- Function: face of a panel-mounted gauge controller, carrying its meter and framing its controls.
- Datum: plate's centre, front surface; x right, y up, mm.
- Panel: 92.6 square cut-out; the plate stops against its rim.
- Case rails behind: M3 threads at (±43, ±38.5). Clamps pull the rails back with at least 42 N a side.
- Meter, 94 x 74 about (0, 6.5), lies flat on the plate. Its barrel, 66 across, passes through at (0, 4.5), with M3 studs on a 57.2 square around it. Screw heads 4.2 across and 1.8 high stand out of its back at (±38, -17). It takes 2.2 mm screws from behind at (±32, 41.2).
- Slide switch: knob 5.6 x 4.2, travel 4, centred at (-24, -38.3). It switches the 115 V mains.
- Earth: the plate can be touched, so it must be joined to the protective earth, through the rails and their screws.
- Buttons, 5.5: (-8.6, -37), (16.4, -37).
- Lamps, 5: (0.4, -37), (25.4, -37).
- Trimmer screws, 2.4: (7.2, -38.3), (32.2, -38.3).
- Quantity: 200 a year.

The meter lies flat over the two upper rail screws, so nothing may stand proud of the plate. The rails are held by countersunk M3 screws with heads about 1.9 mm high, and the meter's own screw heads need 1.8 mm. A 2 mm plate swallows both; 1.5 mm would not.

The plate is 96 mm square. It overlaps the cut-out by 1.7 mm on each side, which is enough to stop against but leaves no room for screws into the panel.

All openings are simple outlines in flat sheet, so the plate is laser-cut from 5052-H32, anodised black and only then countersunk. Anodising insulates: with coated countersinks the plate would have no sure earth, and a loose mains wire could make it live. The bare cones join it to the rail screws. The rails are anodised too, so their designer is asked to have the M3 threads at both ends cut after anodising and left bare: the earth comes from the case's rear plate and passes through both. The barrel's hole is 68 mm, 1 mm clear all round. Buttons get 0.4 mm a side and lamps 0.2 mm. The switch's slot is 10.5 x 5 mm: the knob sweeps 9.6 x 4.2 mm. The trimmers' holes are 3.5 mm, so a small screwdriver reaches in but the screws can't be turned by a finger.

CAD program (OpenSCAD, mm):

```openscad
// Front plate.

$fn = 96;

M3_CLEAR = 3.4;
COUNTERSINK = 6.72;
FACE_SIZE = 96;
FACE_R = 0.5;
FRONT_T = 2;
PORT_X = 43;
PORT_Y = 38.5;
PORTS = [for (x = [-PORT_X, PORT_X], y = [-PORT_Y, PORT_Y]) [x, y]];
POWER = [-24, -38.3];
POWER_SLOT = [10.5, 5];
PAIR_PITCH = 25;
BUTTONS = pair(-8.6, -37);
LAMPS = pair(0.4, -37);
TRIMMERS = pair(7.2, -38.3);
BARREL_HOLE = 68;
BARREL_Y = 4.5;
STUD_SQUARE = 57.2;
STUDS = [for (y = [-1, 1], x = [-1, 1]) [x * STUD_SQUARE / 2, BARREL_Y + y * STUD_SQUARE / 2]];
BEZEL_SCREWS = [[-38, -17], [38, -17]];
TOP_SCREWS = [[-32, 41.2], [32, 41.2]];
eps = 0.01;

function pair(x, y) = [[x, y], [x + PAIR_PITCH, y]];

module holes(d, places) {
    for (p = places) translate(p) circle(d = d);
}

// 90 degree countersink, open at z = 0
module countersink(d) {
    translate([0, 0, -d / 2])
        cylinder(h = d / 2 + eps, r1 = 0, r2 = d / 2 + eps);
}

module face() {
    difference() {
        offset(r = FACE_R) square(FACE_SIZE - 2 * FACE_R, center = true);
        holes(BARREL_HOLE, [[0, BARREL_Y]], $fn = 256);
        holes(M3_CLEAR, STUDS);
        holes(5, BEZEL_SCREWS);
        holes(2.6, TOP_SCREWS);
        holes(6.3, BUTTONS);
        holes(5.4, LAMPS);
        holes(3.5, TRIMMERS);
        translate(POWER) square(POWER_SLOT, center = true);
        holes(M3_CLEAR, PORTS);
    }
}

module plate() {
    difference() {
        translate([0, 0, -FRONT_T]) linear_extrude(FRONT_T) face();
        for (p = PORTS) translate(p) countersink(COUNTERSINK);  // ISO 10642 M3; cut after anodising and left bare, to earth the plate
    }
}

plate();
```
